A milking robot's gripper holds a steel teat cup by means of this sleeve. The cup's shell is 50 mm across. With the middle of the jaws as zero height, the shell reaches from 45 mm above to 120 mm below; a rubber liner covers its top down to 29 mm and is changed often, and a 9 mm pulse nipple leaves its side at 100 mm below and must keep pointing forward. Two jaws, 50 mm high, close round a diameter of 74 mm; at the front their tips leave a gap about 35 mm wide. They press with 128 N each, or 60 N when the air fails, and the cup must not slip down then. It is lifted out upward. Ten a year, washed daily.

The sleeve fills the space between a 50 mm shell and jaws that close on 74 mm. Ten a year rule out a mould, so it is printed in PA12, which stands water.

The bore is 50.3 mm, and the shell is bonded in. The sleeve runs from 28 mm above the jaws' middle to 87 mm below. At the top this leaves 1 mm to the liner, which can be changed without touching the sleeve. At the bottom the nipple stays clear.

A rim 3 mm thick and 4 mm wide lies on top of the jaws. The cup therefore hangs on them even if the grip is weak, and still lifts straight out.

A rib 8 mm wide stands 7 mm out at the front, between the jaws' tips. It stops the cup from turning more than about 22° either way, so the nipple stays forward. Its outer edges are rounded.

CAD program (build123d, mm):

```python
"""Cup sleeve. Its rim lies on the jaws, and the rib between their tips keeps the pulse nipple forward."""

from build123d import *

PRINT_PLAY = 0.3
SLEEVE_D = 74
SLEEVE_DOWN = 87
SLEEVE_RIM, SLEEVE_LEDGE = 3, 4  # lies on the jaws
RIB_W, RIB_OUT, RIB_Z = 8, 7, (-33, 9)
JAW_H = 50
SHELL_D = 50


def outline(points, plane=Plane.XY):
    """A face from corners (x, y) or rounded corners (x, y, radius)."""
    with BuildSketch(plane) as sketch:
        corners = [tuple(p[:2]) for p in points]
        area = sum(a[0] * b[1] - b[0] * a[1] for a, b in zip(corners, corners[1:] + corners[:1]))
        Polygon(*(corners if area > 0 else corners[::-1]), align=None)
        for p in points:
            if len(p) > 2:
                fillet(sketch.vertices().sort_by_distance((p[0], p[1], 0))[0], p[2])
    return sketch.sketch


def half_section(points):
    """Corners (radius, z) of a round piece, to be revolved about z."""
    return outline(points, Plane.XZ)


r, bore, top = SLEEVE_D / 2, (SHELL_D + PRINT_PLAY) / 2, JAW_H / 2 + SLEEVE_RIM
with BuildPart() as sleeve:
    revolve(half_section([(bore, -SLEEVE_DOWN), (r, -SLEEVE_DOWN, 1.5), (r, JAW_H / 2), (r + SLEEVE_LEDGE, JAW_H / 2), (r + SLEEVE_LEDGE, top), (bore, top)]), Axis.Z)
    extrude(outline([(r - 1, RIB_Z[0]), (r + RIB_OUT, RIB_Z[0]), (r + RIB_OUT, RIB_Z[1], 6), (r - 1, RIB_Z[1])], Plane.XZ), RIB_W / 2, both=True)
    fillet(sleeve.edges().filter_by(Axis.Z).group_by(Axis.X)[-1], RIB_W / 2 - 1)

result = sleeve.part
```
